Needed, one a year: the body of a rover arm's wrist. It joins the forearm to a vertical sensor lift and shelters the lift motor's tail and its wiring.

Datum is the forearm's axis at the face of its end flange, with x forward, y left and z up. The flange is 108 × 102 mm, with four M6 clearance holes at y ±43, z ±40. The lift's guide bears on a plane at y = 80; its four M6 screws, put in from inside the wrist, lie at x 30 and 66, z −28 and 8. The lift's gear motor, 42 mm across, comes in through that plane at x 36, z −88 and reaches y = 33, with its cables behind it.

The lift side weighs about 7 kg, centred at y 150; treble it for rough ice. The front must open for wiring. Snow and −35 °C outside.

Two machined faces at right angles carry this part's load, so I mill it from solid 6061-T6 as a box with an open front. It needs no welds that could pull the faces out of square.

The box is 90 mm deep, 160 mm wide and 207 mm high, from z −145 to 62. That puts its left wall on the guide's plane and leaves room under the motor. Top and bottom are arched, and the corners have 12 mm radii, which a long cutter can follow inside.

Back and walls are 10 mm. The back takes four M6 threads for the flange. The lift's moment, 7 × 9.81 × 0.15 = 10 N m, or 31 N m on rough ice, is small for them. The left wall has a 44 mm window for the motor and four clearance holes for the guide's screws.

The inside, 140 × 187 × 80 mm, leaves space for a hand and the cables. Seven M4 threads in the rim hold a front cover.

CAD program (FreeCAD, mm):

```python
"""Wrist housing."""

import FreeCAD as App
import Part
from FreeCAD import Vector

T3 = 3.04
T10 = 9.53
WRIST_L, WRIST_HALF, WRIST_Z, WRIST_ARCH, WRIST_WALL = 90, 80, (-145, 62), 22, 10
GUIDE_Y = (128, 196)
LIFT_AT = (36, -88)
LIFT_WINDOW = 44
PITCH = {3: 0.5, 4: 0.7, 5: 0.8, 6: 1.0, 8: 1.25, 10: 1.5, 12: 1.75, 16: 2.0}
TAP_DRILL = {3: 2.5, 4: 3.3, 5: 4.2, 6: 5.0, 8: 6.8, 10: 8.5, 12: 10.2, 16: 14.0}
CLEARANCE = {3: 3.4, 4: 4.5, 5: 5.5, 6: 6.6, 8: 9.0, 10: 11.0, 12: 13.5, 16: 17.5}
X, Y = Vector(1, 0, 0), Vector(0, 1, 0)


def grid(xs, ys, zs):
    return [Vector(x, y, z) for x in xs for y in ys for z in zs]


def both(v, about=0.0):
    return about - v, about + v


def holes(d, points, way, reach=60):
    """Holes through the points, reach to each side."""
    return [Part.makeCylinder(d / 2, 2 * reach, p - way * reach, way) for p in points]


# A pattern of screws: size, length, grip, seats and the way out of the work.
# Each seat is the face under a head; grip is what they pass before their thread bites.
# Every screw without a lock nut goes in with medium thread locker.


def clear(pattern):
    """Clearance holes."""
    m, length, grip, seats, out = pattern
    return [Part.makeCylinder(CLEARANCE[m] / 2, grip + 1, p + out * 0.5, out * -1) for p in seats]


def tap(pattern, through=0.0):
    """Tapped holes two pitches deeper than the screws reach, drilled two pitches deeper again; or right through that thickness."""
    m, length, grip, seats, out = pattern
    deep = 1 + (through + 1 if through else length - grip + 2 * PITCH[m])
    cutters = []
    for p in seats:
        start = p + out * (1 - grip)
        cutters.append(Part.makeCylinder(m / 2, deep, start, out * -1))
        if not through:
            cutters.append(Part.makeCylinder(TAP_DRILL[m] / 2, deep + 2 * PITCH[m], start, out * -1))
    return cutters


SADDLE_HOLES = (both(43), both(40))
FLANGE_PLATE_BOLTS = (6, 20, T10, grid([-T10], *SADDLE_HOLES), X * -1)
WRIST_COVER_BOLTS = (
    4, 10, T3,
    grid([WRIST_L + T3], both(WRIST_HALF - WRIST_WALL / 2), (-108, -45, 24))
    + [Vector(WRIST_L + T3, 0, WRIST_Z[1] - WRIST_WALL / 2)],
    X,
)
GUIDE_BOLTS = (6, 75, GUIDE_Y[0] - WRIST_HALF + WRIST_WALL, grid((30, 66), [WRIST_HALF - WRIST_WALL], (-28, 8)), Y * -1)


def wrist_block(x, inset=0.0):
    """Straight sides between an arched top and bottom."""
    half, (low, top) = WRIST_HALF - inset, WRIST_Z
    upper = top - WRIST_ARCH - 0.7 * inset
    lower = low + WRIST_ARCH + 0.7 * inset
    a, b = Vector(x, -half, lower), Vector(x, half, lower)
    c, d = Vector(x, half, upper), Vector(x, -half, upper)
    outline = Part.Wire([
        Part.Arc(a, Vector(x, 0, low + inset), b).toShape(),
        Part.LineSegment(b, c).toShape(),
        Part.Arc(c, Vector(x, 0, top - inset), d).toShape(),
        Part.LineSegment(d, a).toShape(),
    ])
    block = Part.Face(outline).extrude(X * WRIST_L)
    corners = [e for e in block.Edges if e.BoundBox.XLength > WRIST_L / 2]
    return block.makeFillet(12, corners)


part = wrist_block(0).cut(wrist_block(WRIST_WALL, WRIST_WALL))
part = part.cut(holes(LIFT_WINDOW, [Vector(LIFT_AT[0], WRIST_HALF, LIFT_AT[1])], Y, reach=20))
part = part.cut(tap(FLANGE_PLATE_BOLTS, through=WRIST_WALL))
part = part.cut(tap(WRIST_COVER_BOLTS))
part = part.cut(clear(GUIDE_BOLTS))

result = part.removeSplitter()
Part.show(result)
```
